- Job: carries one end of a turning roller frame in a ball drive, and brings the belt's torque into it.
- All positions are along the pin's axis, from the middle of the frame.
- Frame: an end bar from 21 to 29 mm with a reamed 8.00 mm bore. An M3 screw in the bar points at the axis, at 25.
- Bearing: a 608 (bore 8, inner ring 12.5 across) from 38 to 45, already fixed in a plate that is pushed over the pin and must come off again.
- Pulley: bore 8, from 51.7 to 72.7, with an M4 set screw at 54.7.
- The frame may float endways by about 0.2 mm, but mustn't rub on anything that stands still.
- Torque: up to 2.6 N m. The belt pulls sideways at 65, so the bending goes round with every turn, at 520 rpm.
- 90 a year.

The bearing fixes the diameter at 8 mm, and the belt pulls well outside it. The bending reverses on every turn, so I choose 42CrMo4 rather than plain steel.

The pin is turned on a centre. Its shank is 8.03 mm, a 0.03 press in the end bar, and goes in up to a collar. The bar's screw bears on a 3.6 mm wide flat as a second hold.

The collar is 12 mm across, so it can only touch the bearing's inner ring. It ends at 37.8, which leaves the 0.2 mm of float. From there the journal is 7.99 mm, so plate and bearing slide on and off.

A second flat, from 50.7 to 58.7, takes the pulley's set screw. Any burr that the screw raises stays below the round, and the pulley still comes off. Both flats lie 3 mm from the axis, on the same side, and can be milled in one clamping.

CAD program (build123d, mm):

```python
"""Drive pin."""

import math
from build123d import *

B608 = (8, 22, 7, 12.5)
LEAD_IN = 0.3
SLIP = 0.02
END_PLAY = 0.2
PLATE_X = 38
PLATE_T = 12.7
SHANK_PRESS, SHANK_FLAT_W = 0.03, 3.6  # of the pins in the end bars
BAR_X = 25
BAR_T = 8
PULLEY_L = 21
PULLEY_X = PLATE_X + PLATE_T + 1
SHAFT_D, SHAFT_FLAT = 8, 3


def outline(*points):
    """A flat face through (u, v) corners; (u, v, radius) is reached by an arc, which turns left if the radius is positive."""
    edges = []
    for a, b in zip(points, (*points[1:], points[0])):
        start, end = Vector(*a[:2]), Vector(*b[:2])
        if len(b) == 2:
            edges.append(Edge.make_line(start, end))
            continue
        chord = end - start
        rise = math.copysign(abs(b[2]) - math.sqrt(max(b[2] ** 2 - chord.length ** 2 / 4, 0)), b[2])
        edges.append(Edge.make_three_point_arc(start, (start + end) / 2 + Vector(chord.Y, -chord.X).normalized() * rise, end))
    face = Face(Wire(edges))
    return face if face.normal_at().Z > 0 else -face


def section(*points):
    """Half the section of a round piece, in (radius, z)."""
    return Plane.XZ * outline(*points)


def roller_pin(collar_end, end, fit):
    """Its shank is pressed into an end bar up to the collar, and a screw bears on the flat; z is the distance from the roller's centre."""
    start, shank, journal = BAR_X - BAR_T / 2, (B608[0] + SHANK_PRESS) / 2, (B608[0] + fit) / 2
    with BuildPart() as pin:
        revolve(section((0, start), (shank - LEAD_IN, start), (shank, start + LEAD_IN), (shank, start + BAR_T), (6, start + BAR_T), (6, collar_end), (journal, collar_end),
                        (journal, end - 0.5), (journal - 0.5, end), (0, end)), Axis.Z)
        with Locations((SHAFT_FLAT, 0, BAR_X)):
            Box(SHAFT_D, SHAFT_D, SHANK_FLAT_W, align=(Align.MIN, Align.CENTER, Align.CENTER), mode=Mode.SUBTRACT)
    return pin.part


blank = roller_pin(PLATE_X - END_PLAY, PULLEY_X + PULLEY_L, -SLIP / 2)
with BuildPart() as pin:
    add(blank)
    with Locations((SHAFT_FLAT, 0, PULLEY_X - 1)):  # flat for the pulley's set screw
        Box(SHAFT_D, SHAFT_D, 8, align=(Align.MIN, Align.CENTER, Align.MIN), mode=Mode.SUBTRACT)

result = pin.part
```
